Users take the propellers off a small quadcopter each time they pack it, with nothing but a thin bar of up to 2.5 mm. This piece is the grip that turns the propeller's lock nut, and it stays on the nut. The nut is an ISO 7040 M5: 8 mm across flats for 4.7 mm above the propeller's hub, then a collar 7.5 mm across up to 6.2, or up to 6.8 on the tallest nut that the standard allows. The threaded stud ends 7 mm above the hub, and the hub is 16.4 mm across. The nut itself has to clamp the hub. It spins at up to 16,000 rpm, so it must run true. 400 a year.

If this piece touched the hub, it would take the clamping away from the nut. Its hexagonal pocket is therefore 4.5 mm deep for a 4.7 mm nut, which is bonded in and stands 0.2 mm proud. The pocket's floor can't be trusted to set this, as the standard lets the nut's hexagon be as low as 4.4 mm, which would sink it by 0.1. Nor does the pocket centre the piece: it leaves 0.1 mm of play a side, and 2.1 g so far off centre pull with about 0.59 N at 16,000 rpm. The nut is therefore bonded in a jig that holds the 16 mm foot true to an M5 stud, with a 0.2 mm shim under the foot.

The pocket is 8.2 mm across flats. Above it a 7.7 mm bore, 6.7 deep, clears a collar that ends at up to 6.8, and a 5.5 mm bore, 7.3 deep, clears the stud. A 7.7 mm bore of 6.1 would do for a collar that ends at 6.2, but a nut of 6.8 would then stand 0.7 mm proud. The outside follows these steps: 16 mm across at the foot, then a cone that keeps about 1.3 mm of wall at the hexagon's corners, then a round knob of 6.8 mm. The bar goes through the knob 10 mm up, with 1.35 mm of metal between its hole and the stud's bore. That hole is 2.7 mm, as one of 2.5 would leave a 2.5 mm bar no play to go in.

At 16,000 rpm a round piece should be turned. Seat and bores come in the first chucking, cone and knob in the second. The hexagon is then broached and the cross hole drilled in a jig. 6061-T6 keeps it light.

The nut locks by its nylon collar, which wears each time the propeller comes off, and a bonded nut can't be changed alone. A worn one can let a propeller go in flight. The user's manual must say that piece and nut are replaced together as soon as fingers alone can turn the collar over the stud's thread.

The model, in build123d:

```python
"""Spinner. Turns the lock nut that is bonded in its hexagon, by a bar through the 2.7 hole in its knob. z = 0 is its foot, 0.2 above the propeller's hub."""

from build123d import *

UP = (Align.CENTER, Align.CENTER, Align.MIN)
CUT = Mode.SUBTRACT
NUT_R, NUT_LAND, NUT_SHOULDER, NUT_KNOB_R, NUT_HEIGHT = 8, 1.5, (4.6, 7.2), 3.4, 12.6
NUT_PROUD, TOMMY_D, TOMMY_Z = 0.2, 2.7, 10  # the lock nut stands proud of the spinner and clamps the hub by itself; the bonding jig sets this and centres the spinner
NUT_POCKET, NUT_BORES = (8.2, 4.7 - NUT_PROUD), [(7.7, 6.7), (5.5, 7.3)]  # across and deep, for an ISO 7040 M5 nut up to 6.8 high, its collar and the stud


def pillars(spots, d, z0, z1, mode=Mode.ADD):
    """Round bosses or holes along z, in the piece that is being built."""
    with Locations(*[(x, y, z0) for x, y in spots]):
        Cylinder(d / 2, z1 - z0, align=UP, mode=mode)


def rod(place, d, z0, z1, mode=Mode.ADD):
    """A round boss or hole along the z of a place."""
    with Locations(place * Pos(0, 0, z0)):
        Cylinder(d / 2, z1 - z0, align=UP, mode=mode)


knob_z = NUT_HEIGHT - NUT_KNOB_R
with BuildPart() as nut:
    with BuildSketch(Plane.XZ):
        with BuildLine():
            Polyline((0, NUT_HEIGHT), (0, 0), (NUT_R, 0), (NUT_R, NUT_LAND), NUT_SHOULDER, (NUT_KNOB_R, NUT_SHOULDER[1] + 0.8), (NUT_KNOB_R, knob_z))
            CenterArc((0, knob_z), NUT_KNOB_R, 0, 90)
        make_face()
    revolve(axis=Axis.Z)
    with BuildSketch():
        RegularPolygon(NUT_POCKET[0] / 2, 6, major_radius=False)
    extrude(amount=NUT_POCKET[1], mode=CUT)
    for d, depth in NUT_BORES:
        pillars([(0, 0)], d, 0, depth, CUT)
    rod(Pos(0, 0, TOMMY_Z) * Rot(90, 0, 0), TOMMY_D, -5, 5, CUT)

result = nut.part
```
